Design the part that holds one drive wheel of an indoor delivery robot and lets it move up and down. Datum: the axle's centre.

- Wheel: 140 mm tyre, its middle 43 mm outboard of the guide rods. Its fixed axle is 16 mm round with level flats 14 mm apart and a shoulder 15 mm outboard of the rods.
- Guides: two upright 12 mm rods, 40 mm ahead of and behind the axle. Each takes two ball bushes, 21 × 30 mm, rated 410 N.
- Springs press down through washers whose undersides lie 130 mm up.
- Travel: 15 mm each way. Rubber rings, their tops 39 mm up at mid-travel, end the downward stroke.
- An anti-roll bar ends in a 14 mm roller, 58 mm up, which wanders from 1.1 mm ahead to 2.0 mm behind.
- Below the rings the part passes a plate opening 52 mm long.
- Tyre load up to 310 N, or about 480 N when one wheel alone climbs an 8 mm sill and the bar loads it further; thrust up to 130 N; motor torque 9 N m.
- 2,000 a year.

The wheel's thrust acts far below the guides, so the bushes decide the shape. I put two in each bore, with a 13 mm spacer between them, which sets their middles 43 mm apart. Thrust gives 130 × 163 / 43 / 2 + 130 / 4 = 279 N on a bush. The tyre's offset adds about 190 N crosswise: 337 N together, under 410 N. With 480 N on one tyre it comes to about 400 N, a thin margin that must be tested.

That makes a T, 30 mm thick. The head is 112 mm long and 76 mm high; the 44 mm leg clears the plate opening by 4 mm a side. A 3 mm floor under each bore carries the bushes.

The axle lies in a 16.2 mm slot, open below. The leg ends 0.5 mm short of the axle's lower flat, so a screwed cap clamps the flats, and they take the motor's torque. The roller's slot is 19 mm long, for its wander.

I mill it from 6061-T6: both bores are made in the solid block, which keeps them parallel.

The model, in CadQuery:

```python
"""Wheel carrier. A T that slides on two rods; its leg holds the motor's axle by the flats. The origin is on the axle."""

import cadquery as cq

SIDES = (-1, 1)
LEAD_IN = 0.5
END_THREAD = 16
WHEEL_D = 140
AXLE_FLATS = 14
AXLE_SLOT = 16.2
AXLE_Z = WHEEL_D / 2
ROD_Y = 40
ROD_D = 12
CARRIER_T = 30
CARRIER_L = 112
CARRIER_LEG = 44
CARRIER_LOW = 54
CARRIER_HIGH = 130
CAP_PITCH = 30
CLAMP_GAP = 0.5
BALL_BUSH_D = 21
BUSH_FLOOR = 3
BUSH_SEAT_L = CARRIER_HIGH - CARRIER_LOW - BUSH_FLOOR
BAR_END_Z = 128
ROLLER_SLOT_L = 19
SLIDE_BUSH = (12, 14, 15, 20)  # bore, outside, length, flange
ROLLER_SLOT_W = SLIDE_BUSH[1] + 0.1

COARSE = {3: 0.5, 4: 0.7, 5: 0.8, 6: 1, 12: 1.75}  # ISO 261


def drilled_depth(d, thread):
    return thread + 3 * COARSE[d]


foot = CLAMP_GAP - AXLE_FLATS / 2
half = [
    (AXLE_SLOT / 2, AXLE_FLATS / 2),
    (AXLE_SLOT / 2, foot),
    (CARRIER_LEG / 2, foot),
    (CARRIER_LEG / 2, CARRIER_LOW),
    (CARRIER_L / 2, CARRIER_LOW),
    (CARRIER_L / 2, CARRIER_HIGH),
]
rods = [(0, side * ROD_Y) for side in SIDES]
caps = [(0, side * CAP_PITCH / 2) for side in SIDES]
top = cq.Workplane("XY", origin=(0, 0, CARRIER_HIGH))
underside = cq.Workplane("back", origin=(0, 0, foot))

carrier = (
    cq.Workplane("YZ")
    .polyline(half + [(-y, z) for y, z in half[::-1]])
    .close()
    .pushPoints([(0, BAR_END_Z - AXLE_Z)])
    .slot2D(ROLLER_SLOT_L, ROLLER_SLOT_W)
    .extrude(CARRIER_T / 2, both=True)
)

# Seats for the ball bushes, with clearance for the rods through their floors
carrier = (
    carrier.copyWorkplane(top)
    .pushPoints(rods)
    .cskHole(BALL_BUSH_D, BALL_BUSH_D + 2 * LEAD_IN, 90, depth=BUSH_SEAT_L)
    .copyWorkplane(top)
    .pushPoints(rods)
    .hole(ROD_D + 1, depth=BUSH_SEAT_L + BUSH_FLOOR)
)

# Blind threads with their deeper core holes
carrier = (
    carrier.copyWorkplane(underside)
    .pushPoints(caps)
    .cboreHole(6 - COARSE[6], 6, END_THREAD, depth=drilled_depth(6, END_THREAD))
)

result = carrier
```
